Needed: 180,000 a year of the stem that links a lamp button to its switch. z is measured from the lens face, minus toward the roof, at rest.

- Stroke 4 mm; latched at 2.8 mm.
- Button: its socket grips a 7 × 2.6 mm tongue from z −3.5 to +2.6.
- Guide: slot from z −10 (16.8 × 3.4 mm; a solid rim that can stop the stem) to a floor at −34 (16.3 × 2.9 mm). At each end of the slot an opening 2.3 × 2.9 mm runs on through the floor to the back face at −36, which must keep the stem in. Over its middle 11.6 mm the slot is open on both faces, for the fingers and the wire.
- Return spring: 5 mm outside, 4 mm inside, seated at z −34, 12 mm long at rest.
- Two contact fingers press on one face with 1 N each, at x ±3.6, z −20. After 1.5 mm of stroke they must meet a bridge 11 × 5.4 × 0.38 mm with a central 2.2 mm hole.
- On the other face a sprung 0.6 mm wire tip rests at z −12.5. It must hold the stem after one press and free it after the next. One stem in three has no wire, and only springs back.
- Hard press: 60 N.

Everything here rubs: guide, fingers and wire. Acetal slides well and springs back, so the stem is an acetal moulding 16 × 2.6 mm in section.

One face carries a heart-shaped cam in a 1.5 mm deep groove. Ramps and steps in its floor let the wire tip pass one way only: up one side, into the notch at 2.8 mm, and home by the other. The stem is moulded lying flat, so the cam needs no slide.

The bridge sits flush in a recess on the other face, centred at z −15.8 and staked on a stud. Its lower edge meets the fingers after 1.5 mm.

Shoulders 1.4 mm wide land on the guide's rim after 4 mm. The rim's opening leaves 1.0 mm of each to bear, so 60 N gives 60 / (2 × 1.0 × 2.6) = 12 MPa.

Two legs flex inward at assembly, and their 0.7 mm barbs then catch behind the back face. A small nib centres the spring.

The model, in FreeCAD:

```python
"""Slider. Button stem with the heart cam on one face and the contact bridge on the other"""

from math import radians, tan
import FreeCAD as App
import Part
from FreeCAD import Vector

DRAFT = 0.6  # degrees, of the stud as moulded
BUTTON_BASE = -3.5
BACK = -36
STUD_D, STUD_TIP, HEAD_D, HEAD_H = 2, 0.5, 4, 1
STROKE = 4
TONGUE_TOP = 2.6
SLIDER_W = 16
SLIDER_T = 2.6
SHOULDER = 1.4
TONGUE_W = 7
TOWER_TOP = -10
SPRING_TOP = -22
BRIDGE_W = 11
BRIDGE_H = 5.4
BRIDGE_T = 0.38
BRIDGE_Z = -15.8
CAM_Z, CAM_H, CAM_W, CAM_ENDS = -12.5, 1.5, 6, (-1.6, 5.6)
WIRE_TIP = (0, SLIDER_T / 2, CAM_Z)
HEART = [(0, 1.2), (-1, 2.4), (-1, 3.05), (0, 2.45), (0.55, 2.85), (1, 2.35)]
GROOVE = [(-2, -2), (2, -2), (0.5, -0.5), (0.5, 0.1), (2, 1.9), (2, 4.6), (-2, 4.6), (-2, 2.05), (-0.5, 0.25), (-0.5, -0.5)]
CAM_FLOORS = [([(-2.3, 1.4), (-0.1, 1.4), (-1, 3.05), (-2.3, 3.8)], 0.9, (1.4, 3)),
              ([(-2.3, 2.7), (-0.75, 2.7), (1.35, 4.8), (-2.3, 4.8)], 0.6, None),
              ([(0, 2), (0.55, 2.85), (-0.3, 3.8), (-0.8, 2.7)], 0.3, None),
              ([(0, 1.2), (0.85, 0.2), (2.3, 1), (2.3, 2.3), (0.5, 2.3)], 0.4, (2.3, 1.4))]


def polygon_face(points):
    return Part.Face(Part.makePolygon(points + points[:1]))


def prism(outline, height):
    """An outline on z = 0, extruded upwards."""
    return polygon_face([Vector(x, y, 0) for x, y in outline]).extrude(Vector(0, 0, height))


def peg(length):
    """A locating pin on z = 0, with draft and a pointed tip."""
    r = STUD_D / 2 - length * tan(radians(DRAFT))
    profile = [(0, 0), (STUD_D / 2, 0), (r, length - STUD_TIP), (r - STUD_TIP, length), (0, length)]
    return polygon_face([Vector(x, 0, z) for x, z in profile]).revolve(Vector(0, 0, 0), Vector(0, 0, 1), 360)


def stud(grip, staked):
    """A stud on z = 0 that holds a piece grip thick: heat-staked to a head, or as moulded, with stock for the head."""
    if not staked:
        return peg(grip + HEAD_H * (HEAD_D / STUD_D) ** 2)
    shank = Part.makeCylinder(STUD_D / 2, grip)
    return shank.fuse(Part.makeCylinder(HEAD_D / 2, HEAD_H, Vector(0, 0, grip)))


def cam_floor(outline, height, ramp):
    floor = prism(outline, height)
    if ramp:
        foot, top = ramp
        end = foot + 3 * (top - foot)  # the slope runs on past the outline
        wedge = polygon_face([
            Vector(-CAM_W, foot, 0), Vector(-CAM_W, end, 3 * height), Vector(-CAM_W, end, 0)
        ]).extrude(Vector(2 * CAM_W, 0, 0))
        floor = floor.common(wedge)
    return floor


def heart_cam():
    """A groove round the heart, open at its lower end so that the wire's tip can be slid in"""
    cam = Part.makeBox(CAM_W, CAM_ENDS[1] - CAM_ENDS[0], CAM_H, Vector(-CAM_W / 2, CAM_ENDS[0], 0))
    cam = cam.cut(prism(GROOVE, CAM_H)).fuse(prism(HEART, CAM_H))
    for floor in CAM_FLOORS:
        cam = cam.fuse(cam_floor(*floor))
    return cam.removeSplitter()


staked = True

w, head = SLIDER_W / 2, TOWER_TOP + STROKE
half = [(0, TONGUE_TOP), (TONGUE_W / 2, TONGUE_TOP), (TONGUE_W / 2, BUTTON_BASE), (w + SHOULDER, BUTTON_BASE),
        (w + SHOULDER, head), (w, head), (w, BACK), (w + 0.7, BACK), (w + 0.7, BACK - 0.6), (w - 0.3, BACK - 3),
        (w - 1.2, BACK - 3), (w - 1.2, SPRING_TOP), (1.3, SPRING_TOP), (1.2, SPRING_TOP - 3), (0, SPRING_TOP - 3)]
outline = half + [(-x, z) for x, z in half[-2:0:-1]]
slider = polygon_face([Vector(x, -SLIDER_T / 2, z) for x, z in outline]).extrude(Vector(0, SLIDER_T, 0))

cam = heart_cam()
cam.Placement = App.Placement(
    Vector(*WIRE_TIP), App.Rotation(Vector(-1, 0, 0), Vector(0, 0, 1), Vector(0, 1, 0), "ZXY"))
slider = slider.fuse(cam)

for x in (-(SLIDER_W - 2.4) / 2, (SLIDER_W - 2.4) / 2):  # pads that take up the guide's draft
    pad = Part.makeBox(1.6, 0.5, 2 * STROKE, Vector(x - 0.8, SLIDER_T / 2 - 0.25, TOWER_TOP - STROKE))
    slider = slider.fuse(pad)

bridge_plane = App.Placement(
    Vector(0, BRIDGE_T - SLIDER_T / 2, BRIDGE_Z),
    App.Rotation(Vector(1, 0, 0), Vector(0, 0, 1), Vector(0, -1, 0), "ZXY"))
pocket = Part.makeBox(BRIDGE_W + 0.2, BRIDGE_H + 0.2, 1, Vector(-(BRIDGE_W + 0.2) / 2, -(BRIDGE_H + 0.2) / 2, 0))
pocket.Placement = bridge_plane
bridge_stud = stud(BRIDGE_T, staked)
bridge_stud.Placement = bridge_plane
slider = slider.cut(pocket).fuse(bridge_stud)

result = slider.removeSplitter()
Part.show(result)
```
